Lift for a 126 g indoor drone comes from four rotors, and this one turns anticlockwise seen from above.

- Lift: 32 g at 16,000 rpm for no more than 2 mN m, and about 59 g at 21,600 rpm.
- Shaft: plain steel, 1 mm across, standing 7 mm out of the motor's top face. A boss on that face, 3.5 mm across and 0.5 mm high, must stay clear.
- The motor can peak at 3.6 mN m, and the propeller must not slip.
- Level with the blades, the nearest fixed part is 41.5 mm from the axis.
- Pupils push it on by hand and hit things with it, so it should bend before it shatters.
- 40,000 a year.

Two blades, 76 mm across, use most of the room and leave 3.5 mm to the nearest part. PA6 is tough and flows well into thin blades, so it is moulded in that, undyed.

The blades are cambered sections. The chord is widest near r = 11, at about 10 mm, and the angle falls to about 14° at r = 29, because the outer blade moves faster. Thickness goes from 1.3 mm at the root to 0.6 from r = 26 outward, with a 0.25 trailing edge.

At 21,600 rpm the tip runs at 86 m/s. In a blade of even section the spin alone pulls with 1140 x 86² / 2 = 4 MPa at the root. Lift adds more: 0.29 N a blade, about 24 mm out from the hub, bends the root with 7 N mm. The root is about 4.8 mm wide and 1.2 thick, with a section modulus near 0.75 mm³, so that makes 9 MPa. Together they come to about 13 MPa, a third of the 40 or so at which moist nylon yields.

The hub is 6.6 mm across with a 1.1 bore, 6 deep. Six pointed ribs in it reach in to 0.8, and the shaft crushes them. That spares the hub's wall. Nylon relaxes, so the grip must be tested after ageing. A flared mouth guides the shaft in.

The model, in CadQuery:

```python
"""Propeller CCW."""

import math
import cadquery as cq

WALL_DRAFT = 1
CRUSH_ANGLE = 60
HUB_D, HUB_H, HUB_CAP_D, HUB_CAP_H = 6.6, 6.2, 4, 1.3
HUB_BORE, HUB_GRIP_D, HUB_RIBS = 1.1, 0.8, 6  # the bore clears the shaft and its crush ribs are 0.2 tight
HUB_WIDEST = 4.6  # the hub is solid round its bore
BLADE = [(2, 1.2, -1.8, 5.3, 4.1, 1.3), (5, 2.3, -4, 5.5, 2.8, 1.1), (8, 3, -5.9, 5.5, 1.9, 0.95), (11, 3.2, -6.3, 5.5, 1.8, 0.85), (14, 3.2, -5.9, 5.5, 2.2, 0.8),
         (17, 3.2, -5.3, 5.5, 2.7, 0.75), (20, 3.1, -4.6, 5.5, 3.2, 0.7), (23, 2.9, -3.9, 5.5, 3.6, 0.65), (26, 2.7, -3.3, 5.5, 3.9, 0.6), (29, 2.6, -2.8, 5.5, 4.2, 0.6),
         (32, 2.5, -2.6, 5.5, 4.4, 0.6), (35, 2.4, -2.5, 5.5, 4.5, 0.6), (38.5, 2.2, -2.5, 5.5, 4.6, 0.6)]
CAMBER, TRAILING_EDGE, FULLNESS, NOSE_BIAS = 0.045, 0.25, 0.7, 0.4  # the blade's section
PROP_D, TIP_R = 76, 1.5


def tan(angle):
    return math.tan(math.radians(angle))


def crush_rib(tip, depth, height):
    """A pointed rib in a bore, with its tip at this radius."""
    half = depth * tan(CRUSH_ANGLE / 2)
    return cq.Workplane("XY").polyline([(tip, 0), (tip + depth, -half), (tip + depth, half)]).close().extrude(height)


def blade_section(radius, lead, trail, lead_z, trail_z, thickness):
    """A cambered aerofoil, square to the blade at this radius: a round nose, thickest at a third of the chord, and a fine trailing edge."""
    nose, tail = cq.Vector(radius, lead, lead_z), cq.Vector(radius, trail, trail_z)
    chord = nose - tail
    up = cq.Vector(1, 0, 0).cross(chord).normalized()
    points = []
    for k in range(16):
        turn = math.radians(90 + 22.5 * k)
        along, across = math.cos(turn), math.sin(turn)
        swell = math.copysign(abs(across) ** FULLNESS, across) * (1 + NOSE_BIAS * along) / 1.08
        depth = (thickness - TRAILING_EDGE) * swell + TRAILING_EDGE * math.tanh(4 * across)
        points.append(tail + chord * ((1 + along) / 2) + up * (depth / 2 + CAMBER * chord.Length * (1 - along ** 2)))
    return cq.Wire.assembleEdges([cq.Edge.makeSpline(points, periodic=True, parameters=[float(k) for k in range(17)])])


def make_propeller_ccw():
    """Turns anticlockwise, seen from above. Origin at the hub's underside."""
    # the tip, rounded at its leading corner
    _, lead, trail, *_ = BLADE[-1]
    tip = (
        cq.Workplane("XY", origin=(0, 0, HUB_H + 1))
        .moveTo(PROP_D / 2 - 2 * TIP_R, lead + 0.6)
        .spline([(PROP_D / 2 - 0.7, lead - 0.9), (PROP_D / 2, trail + 1), (PROP_D / 2 - 0.8, trail - 0.6)], includeCurrent=True)
        .lineTo(PROP_D / 2 + 2, trail - 0.6)
        .lineTo(PROP_D / 2 + 2, lead + 0.6)
        .close()
        .extrude(-HUB_H)
    )
    blade = cq.Workplane(obj=cq.Solid.makeLoft([blade_section(*row) for row in BLADE])).cut(tip)

    hub = (
        cq.Workplane("XZ")
        .polyline([(0, 0), (HUB_D / 2 - HUB_WIDEST * tan(WALL_DRAFT), 0), (HUB_D / 2, HUB_WIDEST), (HUB_D / 2 - 0.05, HUB_H),
                   (HUB_CAP_D / 2, HUB_H + HUB_CAP_H), (0, HUB_H + HUB_CAP_H)])
        .close()
        .revolve(360, (0, 0, 0), (0, 1, 0))
    )
    prop = hub.union(blade).union(blade.rotate((0, 0, 0), (0, 0, 1), 180))

    # pointed ribs in the bore are crushed by the 1 mm shaft, and spare the hub's wall
    bore = cq.Workplane("XY").circle(HUB_BORE / 2).extrude(HUB_H - 0.2)
    rib = crush_rib(HUB_GRIP_D / 2, 0.3, HUB_H - 0.2)
    for k in range(HUB_RIBS):
        bore = bore.cut(rib.rotate((0, 0, 0), (0, 0, 1), 360 / HUB_RIBS * k))
    lead_in = cq.Solid.makeCone(HUB_BORE / 2 + 0.3, HUB_GRIP_D / 2 - 0.05, 0.5)
    return prop.cut(bore).cut(cq.Workplane(obj=lead_in))


result = make_propeller_ccw()
```
